Design the finger that carries a gripper's soft pad, two per gripper and 1,200 a year, which operators must be able to remove with a hand key from below. With x from the gripping face, y from the gripper's middle plane and z from the tip, it bolts up to a jaw at z 33 that spans y -6.9 to 0, by M3x12 cap screws at x 3.5 and 11.5, y -3.46, with 5 mm centring sleeves standing 2.7 mm out of the jaw; the other jaw slides past at the same height on the +y side, and above z 31 the finger moves in a slot 17 mm wide. The pad is 15 mm wide, 7 mm thick and 20 mm high, with a toe 8.5 mm thick over the lowest 2.3 mm and an M3 screw at z 13.4, and the tip may be shoved with 125 N in any sideways direction.

A key from below needs only a 3.1 mm hole, while the screw heads are 5.5 mm. So the heads enter sideways: a slot from z 22 to 26 takes them, and keyholes 3.2 mm wide, open to the same side, take the shanks. The lower finger stays nearly solid. The pad covers the inner hole, at x 3.5, and has no hole for the key, so it must come off first: its screw comes out between the open pads with a stub key, and then both finger screws can be reached from below. The spring shuts the pads when the air goes, so a block must hold the fingers apart meanwhile. As drawn, the finger thus misses the need to come off with a key from below. The pad must get a 3.5 mm hole through its whole height at x 3.5, y -3.46, and its screw must move from y 0 to y 2, in pad and finger alike, which leaves 0.9 mm between that hole and the sink for the screw's head.

At that slot at least a 7.9 mm wall, 18.5 mm long, remains. The shove bends it with 125 × 25 N mm over 192 mm³, about 16 MPa, which is little for 7075. The finger is milled, tumbled and anodised.

The slot's upper end corner has a radius of only 1.2 mm, so that the outer head lies flat. The top is relieved by 0.3 mm where the other jaw passes. The pad's seat has a ledge at z 20 and a step at the tip, which keep a pad on one screw from turning. At 15 mm wide the finger clears the slot by 1 mm a side.

The part in build123d (millimetres):

```python
"""Finger."""

from math import radians, tan
from build123d import *

JAW_Z = 33  # where the fingers meet the jaws
FINGER_L, FINGER_W, FINGER_BACK = 19, 15, 0.5
TIP_R, OUTER_R, INNER_R = 2.4, 1.5, 1
PAD_T = 7
PAD_H = 20
TOE_T = 8.5
PAD_SCREW_Z = 13.4
FINGER_SCREWS = (3.5, 11.5)
HEAD_SLOT_Z, HEAD_SLOT_H, HEAD_SLOT_END, HEAD_SLOT_FLOOR = 22, 4, 15.6, -0.4
HEAD_SEAT_R = 1.2  # upper corner of the slot's end, as no cutter reaches a flat seat for the outer head behind a full round
KEY_HOLE, KEYHOLE_W = 3.1, 3.2
FINGER_RELIEF = 0.3  # where it passes over the other jaw
BUSH_D = 5
BUSH_IN_FINGER = 2.7
JAW_W = 6.9
JAW_GAP = 0.02
JAW_Y = -(JAW_W + JAW_GAP) / 2
PITCH = {1.6: 0.35, 2.5: 0.45, 3: 0.5, 4: 0.7, 5: 0.8, 6: 1}
LEAD_IN = 0.3
TAP_DEPTH = {"finger": 5.8, "pad": 5.3, "rod": 6.4, "insert": 5.1, "core": 7.1, "post": 7, "board": 4.7, "valve": 3.6, "outlet": 7.9, "M5": 5.2}
DOWN = (Align.CENTER, Align.CENTER, Align.MAX)


def slope(angle):
    return tan(radians(angle))


def facing(at, normal):
    """The mouth of a hole, or the seat of a screw, on a face with this outward normal."""
    return Location(Plane(at, z_dir=normal))


def pilot(size):
    return round(size - PITCH[size], 2)


def pilot_depth(size, depth):
    return round(depth + 1.6 * PITCH[size], 2)


def flat_hole(d, depth):
    Cylinder(d / 2, depth, align=DOWN, mode=Mode.SUBTRACT)


def drilled(d, depth):
    """A blind hole with the point of a 118 degree drill."""
    flat_hole(d, depth)
    with Locations((0, 0, -depth)):
        Cone(0, d / 2, d / 2 / slope(59), align=DOWN, mode=Mode.SUBTRACT)


def lead_in(d, size=LEAD_IN):
    Cone(d / 2, d / 2 + size, size, align=DOWN, mode=Mode.SUBTRACT)


def tapped(size, depth):
    drilled(pilot(size), pilot_depth(size, depth))
    flat_hole(size, depth)


with BuildPart() as finger:
    with BuildSketch(Plane.YZ.offset(FINGER_BACK)) as section:
        Rectangle(FINGER_W, JAW_Z, align=(Align.CENTER, Align.MIN))
        fillet(section.vertices().group_by(Axis.Y)[0], TIP_R)
    extrude(amount=FINGER_L - FINGER_BACK)
    fillet(finger.faces().sort_by(Axis.X)[-1].edges().sort_by(Axis.Z)[:-1], OUTER_R)
    with BuildSketch(Plane.XZ):  # seat of the pad
        Rectangle(PAD_T, PAD_H, align=Align.MIN)
        Rectangle(TOE_T, TIP_R, align=Align.MIN)
    extrude(amount=FINGER_W, both=True, mode=Mode.SUBTRACT)
    fillet(finger.faces().sort_by(Axis.X)[0].edges().filter_by(Axis.Z), INNER_R)
    with BuildSketch(Plane.XZ.offset(-HEAD_SLOT_FLOOR)) as slot:  # the screws slide in from the side
        with Locations((0, HEAD_SLOT_Z)):
            Rectangle(HEAD_SLOT_END, HEAD_SLOT_H, align=Align.MIN)
        for corner, radius in ((0, HEAD_SLOT_H / 2), (-1, HEAD_SEAT_R)):
            fillet(slot.vertices().group_by(Axis.X)[-1].sort_by(Axis.Y)[corner], radius)
    extrude(amount=FINGER_W, mode=Mode.SUBTRACT)
    with Locations(*[(x, JAW_Y, JAW_Z) for x in FINGER_SCREWS]):
        flat_hole(KEY_HOLE, JAW_Z)
        flat_hole(KEYHOLE_W, JAW_Z - HEAD_SLOT_Z - 1)
        Box(KEYHOLE_W, FINGER_W, JAW_Z - HEAD_SLOT_Z - 1, align=(Align.CENTER, Align.MAX, Align.MAX), mode=Mode.SUBTRACT)
        flat_hole(BUSH_D, BUSH_IN_FINGER + 0.1)
        lead_in(BUSH_D)
    with Locations((0, HEAD_SLOT_FLOOR, JAW_Z)):
        Box(FINGER_L, FINGER_W, FINGER_RELIEF, align=(Align.MIN, Align.MIN, Align.MAX), mode=Mode.SUBTRACT)
    with Locations(facing((PAD_T, 0, PAD_SCREW_Z), (-1, 0, 0))):
        tapped(3, TAP_DEPTH["pad"])

result = finger.part
```
